- Roof of a hexacopter's centre frame: ties six arm roots together and carries the electronics. 60 a year, wet with spray.
- Datum: the machine's upright axis, x forward. Arms at 30°, 90° and every 60° on.
- Below, per arm: posts at 92 and 164 mm radius, each with M4 screws 30.5 mm either side of the arm's line. The four diagonal arms have one more M4 on the line at 92 mm.
- Per arm, two 1.5 mm webs, 36.75 mm off the line, with 14 mm tabs at 108 and 148 mm.
- Leg collars, 36 mm: x ±77, y ±126; M3 at 24 mm fore and aft.
- Above, M3: bridge posts (±42, ±73); radios (±29, ±125); mast (98, 0), (158, 0); units at 128 mm radius, at 30°, 180° and 330°, ±23 mm across.
- A 137 mm board case lifts out through the middle.
- Each arm pushes 1.7 kN in the plate's plane.
- Room: a 380 mm circle.

Nearly all the load lies in the plate's own plane, so a thin, hard sheet does: 2.5 mm 7075, cut by laser and anodised.

The middle is open to 148 mm, so the 137 mm case passes with an edge grommet fitted. The nearest holes, for the bridge posts, still leave 8.5 mm of metal.

Each arm's push arrives through four web tabs, about 425 N each. A tab bears on some 1.5 x 1.7 mm of slot end, or about 170 MPa, which is why I take 7075. The slots are 0.3 mm larger than the tabs each way, so twelve webs can enter together.

The radios, units and mast must come off from above with the frame closed. Their twelve holes are 4.2 mm for clinch nuts, and are drilled in a jig after the laser. The two rear diagonal arms have no unit over them, so the plate has a 46 x 40 mm window there.

The part in FreeCAD (millimetres):

```python
"""Upper deck."""

import math
import FreeCAD as App
import Part
from FreeCAD import Vector

ARM_ANGLES = (30, 90, 150, 210, 270, 330)
ARM_Z = 895
ANTENNA_ARMS = (0, 2, 3, 5)
CLEAR = {3: 3.4, 4: 4.5, 5: 5.5, 6: 6.6}
DECK_T = 2.5
CLAMP_NEAR = 29
CLAMP_W = 72
CLAMP_SCREW = 30.5
ROOF_Z = ARM_Z + CLAMP_NEAR
CLAMP_RADII = (92, 164)
DECK_R = 171
ROOT_WEB_T = 1.5
ROOT_WEB_TABS = 20
ROOT_WEB_TAB = 14
ROOT_WEB_PLAY = 0.3
STAY_D = 36
STAY_SCREW = 24
WELL_D = 148
BRIDGE_AT = (42, 73)
RADIO_Y = 125
UNIT_R = 128
RADIO_EAR = (29, 0)
UNIT_EAR = (0, 23)
MAST_EAR = (30, 0)
CLINCH_HOLE = 4.2
UNIT_ANGLES = {"Power module": 30, "Receiver": 180, "Spray controller": 330}  # the compass mast stands in the nose, away from the battery leads
LEAN = 15
STRUT_X = 77
TRACK = 736
SLEEVE_D = 50
SKID_Z = SLEEVE_D / 2


def polar(r, angle):
    return r * math.cos(math.radians(angle)), r * math.sin(math.radians(angle))


def four(x, y):
    return [(x, y), (-x, y), (-x, -y), (x, -y)]


def both(half):
    return -half, half


def outline(points, z=0):
    """A polygon; the third number rounds that corner."""
    corners = [Vector(x, y, z) for x, y, r in points]
    arcs = []
    for i, (x, y, r) in enumerate(points):
        corner = corners[i]
        back = (corners[i - 1] - corner).normalize()
        ahead = (corners[(i + 1) % len(corners)] - corner).normalize()
        half = back.getAngle(ahead) / 2
        run = r / math.tan(half)
        middle = corner + (back + ahead).normalize() * (r / math.sin(half) - r)
        arcs.append((corner + back * run, middle, corner + ahead * run))
    edges = []
    for i, (start, middle, end) in enumerate(arcs):
        edges.append(Part.Arc(start, middle, end).toShape())
        edges.append(Part.LineSegment(end, arcs[(i + 1) % len(arcs)][0]).toShape())
    return Part.Face(Part.Wire(edges))


def mirrored(half):
    """The whole outline from its +y half, given from nose to tail."""
    return list(half) + [(x, -y, r) for x, y, r in half[::-1]]


def strut_y(z):
    return TRACK / 2 - (z - SKID_Z) * math.tan(math.radians(LEAN))


def clamp_screw_places(arms=range(6)):
    return [polar(math.hypot(r, y), ARM_ANGLES[k] + math.degrees(math.atan2(y, r))) for k in arms for r in CLAMP_RADII for y in both(CLAMP_SCREW)]


def ears(ear):
    return [ear, (-ear[0], -ear[1])]


def unit_screw_places():
    """In the flanges of the two radios, the three small units and the mast."""
    small = [polar(math.hypot(UNIT_R + x, y), a + math.degrees(math.atan2(y, UNIT_R + x))) for a in UNIT_ANGLES.values() for x, y in ears(UNIT_EAR)]
    return four(RADIO_EAR[0], RADIO_Y) + small + [(UNIT_R + x, y) for x, y in ears(MAST_EAR)]


def key_screw_places(arms):
    return [polar(CLAMP_RADII[0], ARM_ANGLES[k]) for k in arms]


def stay_screw_places():
    return [(x + dx, y) for x, y in four(STRUT_X, strut_y(ROOF_Z + DECK_T)) for dx in both(STAY_SCREW)]


def round_holes(d, places):
    return [Part.makeCylinder(d / 2, DECK_T + 2, Vector(x, y, -1)) for x, y in places]


def deck_windows(arms):
    middle = sum(CLAMP_RADII) / 2
    window = outline([(middle + x, y, 10) for x, y in four(46 / 2, 40 / 2)], -1).extrude(Vector(0, 0, DECK_T + 2))
    return [window.rotated(Vector(0, 0, 0), Vector(0, 0, 1), ARM_ANGLES[k]) for k in arms]


def deck_slots():
    """For the tabs of the root webs."""
    length = ROOT_WEB_TAB + ROOT_WEB_PLAY
    width = ROOT_WEB_T + ROOT_WEB_PLAY
    slots = []
    for x, y in four(ROOT_WEB_TABS, (CLAMP_W + ROOT_WEB_T) / 2):
        corner = Vector(sum(CLAMP_RADII) / 2 + x - length / 2, y - width / 2, -1)
        slot = Part.makeBox(length, width, DECK_T + 2, corner)
        slots += [slot.rotated(Vector(0, 0, 0), Vector(0, 0, 1), a) for a in ARM_ANGLES]
    return slots


shoulder = [(168, 52, 6), (129, 120, 6), (102, 135, 6), (92, 153, 10), (39, DECK_R, 6)]
deck = outline(mirrored([*shoulder, *[(-x, y, r) for x, y, r in shoulder[::-1]]])).extrude(Vector(0, 0, DECK_T))

cuts = deck_windows([k for k in ANTENNA_ARMS if ARM_ANGLES[k] not in UNIT_ANGLES.values()])
cuts += deck_slots()
cuts += round_holes(WELL_D, [(0, 0)])
cuts += round_holes(STAY_D + 0.2, four(STRUT_X, strut_y(ROOF_Z + DECK_T)))
cuts += round_holes(CLEAR[4], clamp_screw_places() + key_screw_places(ANTENNA_ARMS))
cuts += round_holes(CLEAR[3], stay_screw_places() + four(*BRIDGE_AT))
cuts += round_holes(CLINCH_HOLE, unit_screw_places())

result = deck.cut(cuts)
Part.show(result)
```
